This cover shuts the greased gear case that carries a robot's right wheel, and steadies the case's outboard end as it swings 24°. Measure from the pivot: x to the axle, y down, z outboard.

The case's rim is at z 12.4, with 1.5 mm walls, round circles of radius 13 at the pivot and 18.4 at x 49.5. Posts for 2.2 mm tapping screws, 5.4 across, stand at (-14.1, -5.1), (35, 18.6) and (60.2, -17.1).

Steel pins of 2 mm need their outer ends held: x 15, ending at z 11.7; x 30, at 13.6; and (-2.8, -16.2), at 12.9. The last takes a spring's 20 N at z 6.9.

Outer faces of the running parts: motor pinion 4.8, first gear 7.6, second gear 12.2. The axle's gear is 32 across and reaches 12.1.

A chassis fork 6.2 wide stands at the pivot, z 14.3 to 16.3. Beyond x 15 the wall is at 16.3. Dust outside, 200,000 a year.

A 1.6 mm ABS plate, injection moulded, follows the case's outline and the lug of the spring's pin. A trunnion 6 across and 2.4 long runs in the fork. It lies outboard of the spring, so the 20 N pull is held on both sides and can't tip the case. It is hollow to avoid a sink mark.

Inside, a boss at x 15 goes down to z 7.8. It holds the pin and keeps the first gear in, 0.2 mm off its face. A slim post on the pivot ends at z 5.2, 0.4 off the pinion, so that it can't leave its shaft. A third boss holds the spring's pin close to the hook. The pin at x 30 ends only 0.4 mm below the plate's outer face, so it gets a 0.7 mm cap outside.

A rim 1.5 deep laps inside the wall to keep grease in and hair out. It stops at x 37.5, because further on it would touch the axle's gear.

CAD program (build123d, mm):

```python
"""Right arm cover."""

import math
from build123d import *

DRAFT = 0.6
CLEAR_S = 2.4
PINION = (0.5, 12, 0.3)
PINION_W = 3
PINION_Z = 1.8
FIRST = (0.5, 48, -0.3)
LAST_PINION, LAST = (0.6, 13, 0.3), (0.6, 52, -0.3)
CASE_H, CASE_W, GEAR_PIN, PIN_L = 12.4, 14, 2, 12  # gear cases: tray, tray with cover, pins
PIN_LOW, PIN_MID, PIN_HIGH, PIN_CAP = -0.3, 0.9, 1.6, 0.7  # floors of the pins' blind holes; a high pin has a cap on the cover


def centres(a, b):
    return a[0] * (a[1] + b[1]) / 2


def polar(r, angle, about=(0, 0)):
    return about[0] + r * math.cos(math.radians(angle)), about[1] + r * math.sin(math.radians(angle))


ARM_SLOPE = 10
STAGE = centres(PINION, FIRST)
ARM_L = 2 * STAGE + centres(LAST_PINION, LAST)
ARM_R = 13
ARM_END_R = 18.4
TRUNNION_D = 6
TRUNNION_L = 2.4
EAR_R = 16.4
EAR_D = 5.4
ARM_SCREWS = [polar(15, 160), (35, -18.6), polar(20.2, 58, (ARM_L, 0))]


def outline(*corners):
    """A face through corners (x, y) or (x, y, radius)."""
    face = Face(Wire.make_polygon([c[:2] for c in corners]))
    for x, y, r in (c for c in corners if len(c) == 3 and c[2]):
        face = face.fillet_2d(r, [face.vertices().sort_by_distance((x, y, 0))[0]])
    return face if face.normal_at().Z > 0 else -face


def rect(x0, x1, y0, y1, r=0):
    return outline((x0, y0, r), (x1, y0, r), (x1, y1, r), (x0, y1, r))


def disc(d, at=(0, 0)):
    return Face(Wire.make_circle(d / 2, Plane((at[0], at[1], 0))))


def discs(d, places):
    return [disc(d, at) for at in places]


def belt(*circles):
    """The face inside a belt round circles (x, y, radius), counter-clockwise."""
    pairs = list(zip(circles, circles[1:] + circles[:1]))
    out = [math.degrees(math.atan2(b[1] - a[1], b[0] - a[0]) - math.acos((a[2] - b[2]) / math.dist(a[:2], b[:2]))) for a, b in pairs]
    edges = []
    for (a, b), start, end in zip(pairs, out, out[1:] + out[:1]):
        edges.append(Edge.make_line(polar(a[2], start, a), polar(b[2], start, b)))
        edges.append(Edge.make_three_point_arc(*[polar(b[2], start + (end - start) % 360 * k / 2, b) for k in range(3)]))
    return Face(Wire(edges))


def faces_of(sketch):
    return [f for part in sketch for f in faces_of(part)] if isinstance(sketch, (list, tuple)) else list(sketch.faces())


def prism(sketch, start, end, draft=0, on=Plane.XY):
    """Solids of a sketch from start to end. With draft they are true at start and narrower at end."""
    way, solids = Vector(0, 0, end - start), []
    for face in faces_of(sketch):
        solid = Solid.extrude(Pos(0, 0, start) * face, way)
        if draft:
            walls = [f for f in solid.faces() if abs(f.normal_at().Z) < 0.5]
            solid = solid.draft(walls, Plane((0, 0, start), z_dir=way), draft)
        solids.append(on.location * solid)
    return solids


def pad(sketch, start, end, draft=DRAFT, on=Plane.XY):
    add(prism(sketch, start, end, draft, on))


def pocket(sketch, start, end, draft=DRAFT, on=Plane.XY):
    add(prism(sketch, start, end, draft, on), mode=Mode.SUBTRACT)


def holes(d, places, start, end, on=Plane.XY):
    pocket(discs(d, places), start, end, 0, on)


EAR = polar(EAR_R, 90 + ARM_SLOPE)


def arm_outline(more=0):
    return belt((0, 0, ARM_R + more), (ARM_L, 0, ARM_END_R + more))


def make_left_arm_cover():
    with BuildPart() as cover:
        pad([arm_outline(), discs(EAR_D, ARM_SCREWS), belt((*polar(ARM_R - 1, 90 + ARM_SLOPE), EAR_D / 2), (*EAR, EAR_D / 2))], CASE_H, CASE_W, 0)
        pad((arm_outline(-1.6) - arm_outline(-2.7)) & rect(-20, ARM_L - 12, -20, 20), CASE_H, CASE_H - 1.5, 0)  # lapped seam
        pad(disc(4.6, (STAGE, 0)), CASE_H, 7.8, 1)
        pad(disc(4.6, EAR), CASE_H, 10.2, 1)
        pad(disc(3.6), CASE_H, PINION_Z + PINION_W + 0.4, 1)  # keeps the pinion on its flat
        pad(disc(5, (2 * STAGE, 0)), CASE_W, CASE_W + PIN_CAP, 0)
        pad(disc(TRUNNION_D), CASE_W, CASE_W + TRUNNION_L, 0)
        chamfer(cover.edges().group_by(Axis.Z)[-1], 0.3)
        pocket(disc(TRUNNION_D - 3.2), CASE_W + TRUNNION_L, CASE_W - 0.6, 0)
        for at, floor in (((STAGE, 0), PIN_LOW), (EAR, PIN_MID), ((2 * STAGE, 0), PIN_HIGH)):
            holes(GEAR_PIN + 0.05, [at], 7, floor + PIN_L + 0.2)
        holes(CLEAR_S, ARM_SCREWS, CASE_H, CASE_W)
    return cover.part


with BuildPart() as cover:
    add(make_left_arm_cover().mirror(Plane.XZ))

result = cover.part
```
